- Glowing edge under the white cap of a robot's head. It shows the robot's state from the front and both sides. 3,000 a year.
- Datum: robot's axis at floor level, x forward.
- Below: the body's rim, a circle of radius 232.5 in a plane through (2.5, 0, 901) that rises 4.5 degrees forward. The shells end 1 mm under it, are 3 mm thick and lean inward by about 8 degrees on their way down.
- Above: the cap's cut edge, in a plane through (0, 0, 916) that rises 6 degrees forward. The cap is bonded on there.
- The outside continues the cap's cone, which slopes 35 degrees.
- The cap closes the edge itself behind x = -144.
- A flexible LED strip, 5 wide and 2 thick, sticks on inside at about radius 200, unseen.
- Hands lift the cap by this edge.

It must glow, hold a bonded cap and survive being gripped, so it is moulded in blue polycarbonate: it passes light and is tough.

The outside is a 2 mm upright land at the rim, then the cap's own 35 degree cone, so cap and arc read as one surface. Since the two planes differ by 1.5 degrees, the band grows from about 11 mm at its ends to 21 mm in front.

Under the cap's edge the wall turns into a flat shelf, 3 mm thick. It runs inward about 19 mm at the sides. Its outer part is the bonding face; the LED strip sticks under its inner part, where the cap hides it from above. The strip shines away from its glued side, so the light goes down into the hollow and out through the sloping wall. The polycarbonate must therefore be a milky grade that scatters light: through a clear wall the strip would show from the side, and its light would fall to the floor instead of making the edge glow.

Below the rim a thin spigot drops 5 mm inside the shells. Its tip clears the shells by 0.6 to 1.3 mm, so it lines the head up with the body only roughly, and it covers the 1 mm gap from within. The arc stops 0.3 mm short of the cap at each end.

Polycarbonate cracks from sharp notches when it is gripped or knocked, so the inside corners are rounded. The corner between wall and shelf has a radius of 1.5 mm, half the wall's thickness, beyond which a larger one gains little. The spigot's foot has 0.75 mm on both sides: the outer radius must stay within the 1 mm gap over the shells.

The model, in CadQuery:

```python
"""Light arc. Its origin is the rim's centre, (2.5, 0, 901) from the datum, and its z stands square to the rim's tilted plane."""

import math
import cadquery as cq


def tan(angle):
    return math.tan(math.radians(angle))


WALL = 3
CORNER, ROOT = WALL / 2, WALL / 4  # radii inside the moulding: between wall and shelf, and at the spigot's foot
SEAM = 0.3
RIM_R = 232.5
RIM_LAND = 2
CROWN_SLOPE = 35
ARC_END_X = -144
RIM = cq.Location((2.5, 0, 901), (0, -4.5, 0))
ARC_TOP = cq.Location((0, 0, 916), (0, -6, 0))


def beyond(location, offset=0):
    """Everything on the side that a plane, placed from the datum, faces."""
    plane = cq.Plane(RIM.inverse * location)
    return cq.Workplane(plane).workplane(offset=offset).rect(3000, 3000).extrude(1500)


def turned(points):
    """A polygon of (r, z) turned about z."""
    return cq.Workplane("XZ").polyline([(-r, z) for r, z in points]).close().revolve(360, (0, 0, 0), (0, 1, 0))


def crown(inset=0):
    """The cone that rises from the body's rim."""
    r = RIM_R - inset / math.sin(math.radians(CROWN_SLOPE))
    top = RIM_LAND + 120 * tan(CROWN_SLOPE)
    return turned([(0, -inset * 20), (r, -inset * 20), (r, RIM_LAND), (r - 120, top), (0, top)])


def nearest_edge(body, point):
    vertex = cq.Vertex.makeVertex(*point)
    return min(body.edges().vals(), key=lambda edge: edge.distance(vertex))


arc = crown().cut(crown(WALL).cut(beyond(ARC_TOP, -WALL)))
arc = arc.union(turned([(RIM_R - 6.6, -5), (RIM_R - 4.6, -5), (RIM_R - 4.3, 3.5), (RIM_R - 6.9, 3.5)]))  # spigot in the shells

# The inside corners are rounded while they still run all round.
roots = [nearest_edge(arc, point) for point in ((RIM_R - 4.4, 0, 0), (RIM_R - 6.9, 0, 3.2))]
arc = arc.newObject(roots).fillet(ROOT)
arc = arc.newObject([nearest_edge(arc, (RIM_R - 27.5, 0, 17.5))]).fillet(CORNER)

arc = arc.cut(cq.Workplane("XY", origin=(-9, 0, 0)).cylinder(80, RIM_R - 38))

# Where the light arc takes the place of the cap's edge.
arc_end = cq.Location((ARC_END_X + SEAM, 0, 0), (0, 90, 0))
arc = arc.intersect(beyond(arc_end)).cut(beyond(ARC_TOP))

result = arc
```
